A hatch in the underside of an unmanned aircraft's right wing carries the aileron's servo. This piece edges the opening from inside and holds the hatch.

Datum: the leading edge at the panel's root; x forward, distances outboard.

- The opening is 74 x 76 mm with 4 mm corners, centred at x -128.5, 382 mm out. It is turned 2.5 degrees, its forward end toward the root.
- Skin 0.4 mm thick, on an aerofoil of 225 mm chord, 12% thick with 3% camber. The 3 mm foam lining inside it stops 5 mm short of the opening all round.
- The hatch is 1.2 mm thick, 0.4 mm clear of the opening's edge all round, and must lie flush. Four 2.2 x 6.5 mm tapping screws hold it, 64 x 66 mm apart; their heads bear 0.5 mm inside the surface.
- Round each screw the hatch has a 5.8 mm boss that reaches 2.4 mm in.
- The servo's rod pulls with up to 53 N.
- The hatch is opened often. 80 a year.

The frame has to follow a curved, tapering skin and carry four screw bosses, so I sinter it in nylon. Nylon also takes tapping screws directly, but only for about ten openings.

It laps the skin by 4 mm all round for the glue. Inside the opening a ledge 3 mm wide backs the hatch's edge. The ledge lies 1.35 mm below the outer surface, 0.15 mm clear of the 1.2 mm hatch, and it is about 2.2 mm thick. The hatch stands on its four bosses, which hold it flush.

Each screw has an 8 mm boss with a 3.2 mm hole for a brass insert M2 x 4 mm, which leaves 2.4 mm of nylon round it. The inserts are melted in before the frame is glued to the skin, flush with the recess's floor, since a proud one would lift the hatch. An M2 x 6 mm screw reaches 0.5 + 6 - 2.4 = 4.1 mm below that floor, so it uses the insert's whole length. A 6.4 mm recess, its floor 2.4 mm below the outer surface, takes the hatch's own boss with 0.6 mm of play. The rod's pull therefore goes from boss to boss, and the thin skin's edge stays out of it.

The inserts are there because the hatch is opened often: each opening wears threads that are cut in the nylon, and stripped bosses let go of the aileron's servo. Brass threads need machine screws, so I ask the hatch's designer for four M2 x 6 mm pan-head screws in place of the tapping screws. They pass the hatch's 2.8 mm holes, and their 4 mm heads fit its seats, so the hatch keeps its shape. A nylon patch on the thread keeps them from shaking loose; a screw that turns in freely is replaced.

The part in CadQuery (millimetres):

```python
"""Right servo frame."""

import math
import cadquery as cq

HALF_SPAN = 1800
SEAM_Y = 635
ROOT_CHORD, TIP_CHORD, TIP_SWEEP, TIP_LENGTH = 250, 175, 25, 60
WING_THICK, WING_CAMBER, EDGE = 0.12, 0.03, 1.6  # of the chord; trailing edge in mm
SKIN = 0.4
GLUE = 0.1
HATCH_T, HATCH_SCREW_IN = 1.2, 5
HATCH_SEAT = 6.4
HATCH_INSERT = 3.2  # hole for a brass insert M2 x 4, flush with the recess's floor
FLAP_CHORD = 50
AILERON_START = 270
AILERON_HINGE_Z = 4.3
AILERON_LINK = -286
AILERON_BAY = (55, -17, 74, 76)
OUTER_SPAN = HALF_SPAN - SEAM_Y
OUTER_END = OUTER_SPAN - TIP_LENGTH
SIDES = (1, -1)  # left, right
TAPER = (ROOT_CHORD - TIP_CHORD) / OUTER_SPAN
SWEEP = TIP_SWEEP / OUTER_SPAN
HINGE_SWEEP = math.degrees(math.atan(TAPER - SWEEP))


def post(d, x, y, z0, z1):
    return cq.Workplane("XY", origin=(x, y, z0)).circle(d / 2).extrude(z1 - z0)


def corners(length, width):
    return [(i * length / 2, j * width / 2) for i in SIDES for j in SIDES]


def chord(y):
    return ROOT_CHORD - TAPER * y


def nose(y):
    return -SWEEP * y


def hinge(y):
    return nose(y) - chord(y) + FLAP_CHORD


def point(u, y, inset=0):
    """A point of the wing's lower surface; inset is measured inward."""
    def bare(u):
        half = 5 * WING_THICK * (0.2969 * u ** 0.5 - 0.126 * u - 0.3516 * u ** 2 + 0.2843 * u ** 3 - 0.1036 * u ** 4)  # NACA law
        mean = WING_CAMBER * (1 - ((u - 0.4) / (0.4 if u < 0.4 else 0.6)) ** 2)
        return nose(y) - chord(y) * u, chord(y) * (mean - half) - u * EDGE / 2

    (x, z), (x1, z1) = bare(u), bare(u + 1e-9)
    run = math.hypot(x1 - x, z1 - z)
    return cq.Vector(x + inset * (z1 - z) / run, y, z - inset * (x1 - x) / run)


def surface_z(x, y):
    """The height of the lower surface."""
    low, high = 0.001, 1
    for _ in range(22):
        u = (low + high) / 2
        low, high = (u, high) if point(u, y).x > x else (low, u)
    return point(u, y).z


def points(y, inset, first, last):
    return [point(first + (last - first) * (1 - math.cos(k * math.pi / 40)), y, inset) for k in range(21)]


def section(y, outer, inner):
    """The strip between two insets of the lower surface."""
    low = points(y, outer, 0.06, 0.97)
    high = points(y, inner, 0.06, 0.97)[::-1]
    return cq.Wire.assembleEdges([
        cq.Edge.makeSpline(low, parameters=list(range(len(low)))),
        cq.Edge.makeLine(low[-1], high[0]),
        cq.Edge.makeSpline(high, parameters=list(range(len(high)))),
        cq.Edge.makeLine(high[-1], low[0]),
    ])


def layer(plan, outer, inner):
    """The plate between two insets of the lower surface, inside a prism."""
    box = plan.val().BoundingBox()
    wires = [section(y, outer, inner) for y in (box.ymin - 1, box.ymax + 1)]
    return cq.Workplane(obj=cq.Solid.makeLoft(wires, True)).intersect(plan)


# The middle of the aileron's hinge line, y along the line, then the link's place on it
AILERON_MIDDLE = (AILERON_START + OUTER_END) / 2
AILERON_LINK_AT = cq.Location(
    (hinge(AILERON_MIDDLE), AILERON_MIDDLE, AILERON_HINGE_Z), (0, 0, 1), -HINGE_SWEEP
) * cq.Location((0, AILERON_LINK, 0))


def prism(patch, grow=0):
    """A rounded rectangle (x, y, length, width) in plan, right through the wing."""
    x, y, length, width = patch
    return (
        cq.Workplane(cq.Plane(AILERON_LINK_AT))
        .workplane(offset=-40)
        .center(x, y)
        .rect(length + 2 * grow, width + 2 * grow)
        .extrude(80)
        .edges("|Z")
        .fillet(4 + grow)
    )


def hatch_screws(bay):
    """Where the four screws of a hatch meet the lower surface."""
    x, y, length, width = bay
    spots = [
        (AILERON_LINK_AT * cq.Location((x + i, y + j, 0))).toTuple()[0]
        for i, j in corners(length - 2 * HATCH_SCREW_IN, width - 2 * HATCH_SCREW_IN)
    ]
    return [(px, py, surface_z(px, py)) for px, py, _ in spots]


def hatch_frame(bay, rim=4):
    """Bonded inside the skin: a ledge, and a boss for each screw."""
    piece = (
        layer(prism(bay, rim), SKIN + GLUE, 3.6)
        .cut(prism(bay, -3))
        .cut(layer(prism(bay), 0, HATCH_T + 0.15))
    )
    for x, y, z in hatch_screws(bay):
        piece = (
            piece.union(post(8, x, y, z + 2, z + 8))
            .cut(post(HATCH_SEAT, x, y, z, z + 2.4))
            .cut(post(HATCH_INSERT, x, y, z, z + 9))
        )
    return piece


left_servo_frame = hatch_frame(AILERON_BAY)

result = left_servo_frame.mirror("XZ")
```
